Rain and spray must be kept off the electronics of a quadcopter by a removable cover, 200 a year. Heights count from the plane of the arms' axes, positions from the centre with y to the tail. It meets a lower shell at that plane, whose outline lies 131 mm out at the sides, 175 at the ends, 154 on the 45-degree diagonals and 173 at 71 degrees from x, with a 2 mm sponge web between the two; a rubber ring round each arm, 40.3 mm across in its groove, on the diagonals; M3 posts ending at height 57 at (±31, ±48); and an antenna foot, 24 mm across, with M3 threads at (0, 44.5) and (±6, 30). A rubber washer 1 mm thick lies under each post screw's head, and a rubber seal as thick under the foot. Inside, the frame's upper plate reaches height 25, the deck on it 27 and the controller 46; sun and farm chemicals act on the outside.

Two hundred large, thin covers a year suit vacuum forming, which needs only a one-sided tool. ASA stands up to sunlight and to dilute spray. The aromatic solvents in some undiluted farm chemicals can crack it, so splashes of these must be washed off at once. The wall is drawn 2 mm thick. Forming stretches the sheet to about 1.4 times its area, so it starts at 3 mm and comes out at about 2 mm on average, thinner in the sides than in the crown. The sides have 3 degrees of draft to leave the tool, and the outer edges are rounded to 8 mm.

The crown's underside rests on the posts at 57 mm. It has a flat that takes the post screws and the antenna foot, and from there the facets fall away at 17 to 20 degrees, so water runs off.

The rim is trimmed 0.6 mm above the arms' plane. With the same gap below, the 2 mm web is squeezed to 1.2 mm. Four half-round openings of 40 mm squeeze the arms' rings a little. They and the seven 3.4 mm screw holes are cut after forming, because the openings in the sides could not be formed. The screw holes lie in the flat, where water can stand; the rubber washers and the foot's seal keep it out.

The model, in build123d:

```python
"""Canopy."""

import functools
import math
from build123d import *

ARM_Z = 415
ARM_ANGLES = (-45, -135, 135, 45)  # front left, front right, rear right, rear left
CLEAR = {3: 3.4, 4: 4.5, 5: 5.5}
PLATE_T, DECK_T = 3, 2
SEAT_H = 22
UPPER_Z = ARM_Z + SEAT_H
CANOPY_SCREWS = [(x, y) for x in (-31, 31) for y in (-48, 48)]
SHELL_WALL, SHELL_EDGE, SHELL_DRAFT, SEAM = 2, 8, 3, 1.2
SHELL_SIDES = [(0, 131), (45, 154), (71, 173), (90, 175)]  # azimuth, and distance from the centre at the seam
CANOPY_POST = 30
CANOPY_TOP = UPPER_Z + PLATE_T + DECK_T + CANOPY_POST + SHELL_WALL - ARM_Z
CANOPY_WALL_H, CANOPY_SLOPES = (31, 30, 26, 26), (70, 70, 72, 73)  # the crown
RING_SEAT_D = 40
RING_FROM = 148
RING_TO = 160
MAST_Y = 36
FOOT_SCREWS = [(0, 8.5), (-6, -6), (6, -6)]  # unevenly spaced, so that the antenna fits one way only
DOWN = (Align.CENTER, Align.CENTER, Align.MAX)


def drilled(d, depth):
    """A hole down from each current location."""
    Cylinder(d / 2, depth, align=DOWN, mode=Mode.SUBTRACT)


def facetted(facets, radius, grow=0):
    """The body within these facets and their twins, with its edges rounded to radius, and grown all round by grow."""
    core = Solid.make_box(1200, 1200, 1200, Plane((-600, -600, -400)))
    for azimuth, elevation, point in facets:
        a, e = math.radians(azimuth), math.radians(elevation)
        normal = Vector(math.cos(e) * math.cos(a), math.cos(e) * math.sin(a), math.sin(e))
        for side in (1, -1) if abs(normal.X) > 1e-6 else (1,):
            n = Vector(side * normal.X, normal.Y, normal.Z)
            core = core.split(Plane(Vector(side * point[0], *point[1:]) - n * radius, z_dir=n), Keep.BOTTOM)
    return core.offset_3d([], radius + grow, kind=Kind.ARC)


def shell_facets(way, wall_heights, slopes, height):
    """Sides, shoulders and crown of the shell's upper (way 1) or lower half, from the seam."""
    facets = [(0, 90 * way, (0, 0, way * height)), (0, -90 * way, (0, 0, -way * 40))]
    for (azimuth, distance), wall_h, slope in zip(SHELL_SIDES, wall_heights, slopes):
        for a in {azimuth, -azimuth}:
            out = Vector(1, 0).rotate(Axis.Z, a)
            shoulder = out * (distance - wall_h * math.tan(math.radians(SHELL_DRAFT))) + Vector(0, 0, way * wall_h)
            facets += [(a, way * SHELL_DRAFT, tuple(out * distance)), (a, way * slope, tuple(shoulder))]
    return facets


@functools.cache
def canopy_form(wall=0):
    return facetted(shell_facets(1, CANOPY_WALL_H, CANOPY_SLOPES, CANOPY_TOP), SHELL_EDGE, -wall)


def arm_openings():
    with Locations([Rot(0, 0, a) * Pos(RING_TO, 0, 0) * Rot(0, 90, 0) for a in ARM_ANGLES]):
        drilled(RING_SEAT_D, RING_TO - RING_FROM)


outer, inner = canopy_form(), canopy_form(SHELL_WALL)
with BuildPart() as canopy:
    add(outer)
    add(inner, mode=Mode.SUBTRACT)
    split(bisect_by=Plane.XY.offset(SEAM / 2))
    arm_openings()
    with Locations(CANOPY_SCREWS):
        Hole(CLEAR[3] / 2)
    with Locations((0, MAST_Y)), Locations(FOOT_SCREWS):
        Hole(CLEAR[3] / 2)

result = canopy.part
```
